- What it does: covers a ring of screw heads where an arm tube enters a joint housing, on a robot that people touch and wipe down.
- Seat: a cylinder of 112 mm diameter on the housing. Measured from its end face it is plain for 11 mm; then a radius rises to the housing's body.
- Under it: 12 countersunk M4 heads, 9 mm mouths, centred 5.5 mm from the end face, and one open slot 4 mm wide and 8 deep from that face.
- Beyond the end face the arm tube begins at the same 112 mm, then narrows.
- It waits on the tube while the screws are driven, and must come off again for service without tools.
- No load beyond its own grip; dust, damp cloths, hands.
- 2,000 a year.

A cover that needs no fastener has to grip by itself, so this is a plain elastic ring, moulded in TPU. Its bore is 110.8 mm at the thicker end of the wall. On the 112 mm seat it stretches by about 1%, enough to stay put and little enough to push along by hand.

The screw mouths reach from 1 to 10 mm behind the end face. A width of 10.5 mm covers them and the slot, and still ends 0.5 mm before the housing's radius begins.

The wall is 1.5 mm at one end and 1.1 at the other, because bore and outside each have 1° of draft to leave the mould. Before stretching, the outside is 113.8 mm at most, so on the arm it forms only a low step that neither catches a sleeve nor hurts a hand.

There is no lip or groove. Nothing turns against this joint, and a smooth bore lets the ring slide back over the tube when the screws must be reached.

The model, in CadQuery:

```python
"""Large sleeve."""

import math
import cadquery as cq

port_r = 56
band = 10.5  # width of the joint band

MOULD_DRAFT = 1
BAND_STRETCH = 0.6
SLEEVE = 0.9

lean, inner, outer = band * math.tan(math.radians(MOULD_DRAFT)), port_r - BAND_STRETCH, port_r + SLEEVE

result = (
    cq.Workplane("XZ")
    .polyline([(inner + lean, -band), (outer - lean, -band), (outer, 0), (inner, 0)])
    .close()
    .revolve(360, (0, 0, 0), (0, 1, 0))
)
```
